- A lip seal closes the gap between a robot's swinging lower arm and a fixed cable duct. This part is the surface that its lips run on.
- Datum: shoulder axis, z = 0 at the shoulder of the duct's aluminium spigot, which is Ø240.00 and 20 mm high.
- The seal is made for Ø250. Its dust lip touches at z = 3, its sprung lip between z = 15.5 and 17.
- At assembly the duct is pushed into the seal, free end first.
- The arm's give puts seal and duct up to 2 mm off centre.
- Motion: 205° of swing at up to 100°/s.
- Paint dust and thinner on one side, clean air on the other. No lubrication to speak of.
- Beyond the spigot, 40 mm is free along the axis.
- One for each robot, 300 a year.

Lips running nearly dry in paint dust would soon groove aluminium, so the surface has to be a hard ring on the spigot. I turn it from 420 stainless, which hardens and resists thinner, then grind the bore and plunge-grind the outside, so that no spiral marks pump air past the lip.

The ring is 25 mm long and 5 mm thick. Its last 6 mm taper at 30°, which takes 3.5 mm off the radius. That is more than the 2 mm offset, so the free end finds its way under the lips without folding them. The taper starts at z = 19, clear of the sprung lip at 17.

The bore is Ø240.06, for bonding. From 20 to 40 °C the aluminium outgrows the steel by about 240 × 11e-6 × 20 = 0.05 mm, so a press fit would stretch the hard ring.

The model, in build123d:

```python
"""Duct seal track. Here z = 0 is the tapered free end, and z = 25 sits on the spigot's shoulder: z runs against the brief's."""

import math
from collections import namedtuple
from build123d import *

ORIGIN = Location()
HUB_PLAY = 0.06
DUCT_TRACK_END = -242
DUCT_FLOOR = -268
DUCT_SEAL = (250, 280, 15)
TRACK_WALL = 5


def turned(*corners):
    """A solid of revolution about Z through corners (r, z); a third number is a radius there, or if negative a chamfer."""
    with BuildPart() as solid:
        with BuildSketch(Plane.XZ) as profile:
            add(Face(Wire.make_polygon([c[:2] for c in corners])))
            for r, z, size in (c for c in corners if len(c) == 3):
                corner = profile.vertices().sort_by_distance((r, z, 0))[0]
                fillet(corner, size) if size > 0 else chamfer(corner, -size)
        revolve(axis=Axis.Z)
    return solid.part


Feature = namedtuple("Feature", "kind at size depth more")
MACHINED = []


def lathe(*corners):
    """The turned body of the part in hand."""
    solid = turned(*corners)
    MACHINED.append(Feature("turn", ORIGIN, solid, 0, {}))
    add(solid)


size = DUCT_SEAL
long = DUCT_TRACK_END - DUCT_FLOOR - 1
lead = 6

r, hole = size[0] / 2, (size[0] + HUB_PLAY) / 2 - TRACK_WALL
with BuildPart() as ring:
    lathe((hole, 0, -0.3), (r - lead * math.tan(math.radians(30)), 0), (r, lead), (r, long, -0.3), (hole, long, -0.5))

result = ring.part
```
